At the tail of a racing quadcopter, a support holds the battery deck 21.5 mm above the main plate. M3 screws come through both plates, two from above and two from below, 11.6 mm either side of the centre line, and reach 4 mm into the support; the deck is 28.4 mm wide here. The battery loads it with about 9 N in hard turns, leads must pass through both above and below its middle, and one person assembles the 1,000 needed a year.

The load is small, so the threads and the assembly decide the shape. Two loose posts would each turn under the screwdriver. I join them into one flat piece that stands across the body, which can't spin and is handled once.

It is routed from 5 mm 6061-T6 plate, tapped at both ends of each leg in one jig, and anodised. The thickness leaves 1 mm either side of an M3 thread. The threads are 7 mm deep, more than the screws' 4 mm.

The piece is 28 mm wide, just inside the deck's edge, and exactly as high as the 21.5 mm gap. A notch 14 mm wide and 9 mm deep above, and another below, let the leads through. They leave two legs 7 mm wide and a bridge 3.5 mm high between them.

CAD program (build123d, mm):

```python
"""Tail plate, drawn lying flat about its middle: x runs across the body, and y is up once it stands in place."""

import math
from build123d import *

def both_sides(half):
    """A row of corners (x, y, radius), closed by its mirror image in the x axis."""
    return [*half, *((x, -y, r) for x, y, r in reversed(half))]


def both_ends(half):
    """A row of corners (x, y, radius), continued by its mirror image in the y axis."""
    return [*half, *((-x, y, r) for x, y, r in reversed(half))]


HOOP_T = 5
TAIL_T = 5
EDGE_BREAK = 0.3  # round both faces
M3 = 3
M3_PITCH = 0.5
M3_SINK = 3.5
M3_TAP_DEPTH, M3_DRILL_DEPTH = 7, 8  # blind holes
BAY_H = 21.5
CAMERA_BAY = 28.2  # across the frame's two nose hoops, each HOOP_T thick; the tail's screws stand in line with the hoops' middles
HOOP_Y = CAMERA_BAY / 2 - HOOP_T / 2
TAIL_W = 28
TAIL_NOTCH_W, TAIL_NOTCH_R, TAIL_BRIDGE = 14, 2.5, 3.5  # a notch above and below, for leads


def outline(corners):
    """A face from corners (x, y, radius)."""
    with BuildSketch() as sketch:
        with BuildLine():
            FilletPolyline([c[:2] for c in corners], radius=[c[2] for c in corners], close=True)
        make_face()
    face = sketch.face()
    return face if face.normal_at().Z > 0 else -face


def rims(part):
    """The outer edges of a flat piece's two faces."""
    faces = part.faces().sort_by(Axis.Z)
    return [*faces[0].outer_wire().edges(), *faces[-1].outer_wire().edges()]


def tapped(size, sink, depth, drill_depth=None):
    """What a countersunk, tapped hole takes away, down from z = 0; blind if it has a drill depth."""
    r, lead = size / 2, (sink - size) / 2
    points = [(0, 0), (sink / 2, 0), (r, -lead), (r, -depth)]
    if drill_depth:
        core = r - M3_PITCH / 2
        points += [(core, -depth), (core, -drill_depth), (0, -drill_depth - core * math.tan(math.radians(20)))]
    else:
        points += [(0, -depth)]
    with BuildPart() as hole:
        with BuildSketch(Plane.XZ):
            Polygon(*points, align=None)
        revolve(axis=Axis.Z)
    return hole.part


def on_edge(x, y, way):
    """A place on a flat piece's edge, facing along +y or -y."""
    return Location((x, y, 0), (-90 * way, 0, 0))


quarter = [(TAIL_W / 2, BAY_H / 2, 0.5), (TAIL_NOTCH_W / 2, BAY_H / 2, 1), (TAIL_NOTCH_W / 2, TAIL_BRIDGE / 2, TAIL_NOTCH_R)]
with BuildPart() as plate:
    extrude(outline(both_sides(both_ends(quarter))), amount=TAIL_T / 2, both=True)
    chamfer(rims(plate.part), EDGE_BREAK)
    with Locations(*(on_edge(x, way * BAY_H / 2, way) for x in (-HOOP_Y, HOOP_Y) for way in (-1, 1))):
        add(tapped(M3, M3_SINK, M3_TAP_DEPTH, M3_DRILL_DEPTH), mode=Mode.SUBTRACT)

result = plate.part
```
